The top of our robot car carries a solderless plug-in board. You are designing its body; the metal contacts exist.

There are 60 five-way clips, 12 mm long, 5.8 mm high and 1.4 mm wide at the foot, narrower above, and four supply rails of the same section, 73 mm long, with 25 points each in groups of five. All points have a 2.54 mm pitch and take 0.64 mm square pins or thin wire. Arrange the clips in two fields of 30, their nearest points 7.62 mm apart across the middle, so that chips can straddle it. Two rails run outside each field.

Contacts are pushed in from below, and adhesive foam then closes the underside and fixes the body to a flat deck. The space is at most 95 x 62 mm and 10 mm high. A hand presses a 28-pin board in with 50 N. Users should be able to join several bodies edge to edge. Indoor use, 10,000 a year.

The grid and contacts set most of the plan, and it comes to 83 x 54.6 mm. I mould the body in white ABS, 8.5 mm high.

Each clip has its own slot from below, 1.54 mm wide and 6.1 mm deep. At 2.54 mm pitch this leaves 1 mm walls between neighbours as insulation. A board's pins push their clips down, so the foam and the deck under it take the hand's push. The 2.4 mm roof above carries a header that bottoms on it, and holds the clips back when pins are pulled out. It has 400 square holes that taper from 1.5 mm at the top to 0.8 mm, so a pin finds its way and arrives centred over its clip. The mould's pins for these holes shut on the blades that form the slots, so no hole needs a separate operation.

A groove 2.6 mm wide marks the middle between the fields. Long cores in the border and under the groove keep the plastic from being thick there.

One side and one end carry dovetails, and the opposite ones have sockets open from below. The sockets lean 3 degrees, which lets the mould shut cleanly and leads the next body's tails in. A plain sheet of foam that ends 0.5 mm inside the body's edge covers the sockets, which reach 1.8 mm in, and bodies can't be joined once it is on. So I ask the foam's designer for a notch at each of the five sockets, 5 mm wide and 2 mm deep from the foam's edge. It ends 2.5 mm inside the body's edge, which leaves 0.7 mm for foam that is stuck on a little askew, and the foam still covers every contact's slot.

The model, in build123d:

```python
"""Breadboard."""

import math
from build123d import *

SIDES = (-1, 1)
DRAFT = 1  # degrees, the default of lean(); no wall here uses it
FINE_DRAFT = 0.6
SHUT_DRAFT = 3  # where the mould's halves shut on each other
P = 2.54
BB_L = 83
BB_W = 54.6
BB_H = 8.5
COLUMNS = [(k - 14.5) * P for k in range(30)]
ROWS = [(k + 1.5) * P for k in range(5)]
RAILS = [8 * P, 9 * P]
RAIL_POINTS = [(6 * group + k - 14) * P for group in range(5) for k in range(5)]
POINT_TOP, POINT_LOW, GROOVE_W, GROOVE_H, SEAM_Y = 1.5, 0.8, 2.6, 2.4, 17.6
CLIP_SLOT, CLIP_ROOM = 1.54, 6.1
BORDER_CORES = [(0, 25.4, 48, 1.4), (35.5, 25.4, 9, 1.4), (39.5, 9.3, 1.4, 12)]  # in each quarter
DOVETAIL_W, DOVETAIL_OUT, DOVETAIL_H, SIDE_DOVETAILS, END_DOVETAILS = 2.8, 1.5, 5, (-27.5, 27.5), (-22, 0, 22)
DOVETAIL_PLAY = 0.1  # at the tail's tip, at the top of the socket, which widens downward to lead the tail in; the flanks come within 0.02 there


def lean(height, degrees=DRAFT):
    return height * math.tan(math.radians(degrees))


def pads(rectangles, z):
    """Rectangles (x, y, length, width) at the height z."""
    with BuildSketch(Plane.XY.offset(z)) as outline:
        for x, y, length, width in rectangles:
            with Locations((x, y)):
                Rectangle(length, width)
    return outline.sketch


def dovetails(sides, ends, play):
    """Dovetails that point to -y along the side at y = sides, and to +x along the end at x = ends."""
    neck, wide = DOVETAIL_W / 2 - 0.4 + play, DOVETAIL_W / 2 + play
    shape = [(-0.5, -neck), (0.2, -neck), (DOVETAIL_OUT + play, -wide), (DOVETAIL_OUT + play, wide), (0.2, neck), (-0.5, neck)]
    with BuildSketch() as outline:
        with Locations([Location((x, sides, 0), -90) for x in SIDE_DOVETAILS] + [Location((ends, y, 0)) for y in END_DOVETAILS]):
            Polygon(*shape, align=None)
    return outline.sketch


def dovetail_sockets():
    """Where the dovetails of a next breadboard go in from below."""
    play = DOVETAIL_PLAY + lean(DOVETAIL_H, SHUT_DRAFT) - lean(DOVETAIL_H, FINE_DRAFT)
    with BuildPart() as sockets:
        extrude(dovetails(BB_W / 2, -BB_L / 2, play), DOVETAIL_H + 0.1, taper=SHUT_DRAFT)
    return sockets.part


def tapered(length, width, z, height, taper):
    with BuildPart() as plug:
        extrude(pads([(0, 0, length, width)], z), height, taper=taper)
    return plug.part


points = [(x, side * y) for side in SIDES for xs, ys in ((COLUMNS, ROWS), (RAIL_POINTS, RAILS)) for x in xs for y in ys]
funnel = math.degrees(math.atan((POINT_TOP - POINT_LOW) / 2 / (BB_H - CLIP_ROOM)))
with BuildPart() as body:
    with BuildSketch():
        RectangleRounded(BB_L, BB_W, 0.6)
    extrude(amount=BB_H, taper=FINE_DRAFT)
    extrude(dovetails(-BB_W / 2, BB_L / 2, 0), DOVETAIL_H, taper=FINE_DRAFT)
    add(dovetail_sockets(), mode=Mode.SUBTRACT)
    extrude(pads([(0, 0, BB_L + 1, GROOVE_W)], BB_H), -GROOVE_H, taper=3, mode=Mode.SUBTRACT)
    extrude(pads([(0, side * SEAM_Y, BB_L + 1, 0.6) for side in SIDES], BB_H), -0.3, taper=30, mode=Mode.SUBTRACT)
    extrude(pads([(0, 0, 30 * P, GROOVE_W - 0.2)], 0), BB_H - GROOVE_H - 1.5, taper=FINE_DRAFT, mode=Mode.SUBTRACT)
    long_slots = [(0, side * y, length, width) for side in SIDES for y, length, width in [(SEAM_Y, 30 * P, 1.8)] + [(y, 29 * P + 0.1, CLIP_SLOT) for y in RAILS]]
    long_slots += sorted({(a * x, b * y, length, width) for x, y, length, width in BORDER_CORES for a in SIDES for b in SIDES})
    extrude(pads(long_slots, 0), CLIP_ROOM, taper=FINE_DRAFT, mode=Mode.SUBTRACT)
    with Locations([(x, side * ROWS[2]) for x in COLUMNS for side in SIDES]):
        add(tapered(CLIP_SLOT, 5 * P + 0.1, 0, CLIP_ROOM, FINE_DRAFT), mode=Mode.SUBTRACT)
    with Locations(points):
        add(tapered(POINT_TOP, POINT_TOP, BB_H, CLIP_ROOM - BB_H, funnel), mode=Mode.SUBTRACT)

result = body.part
```
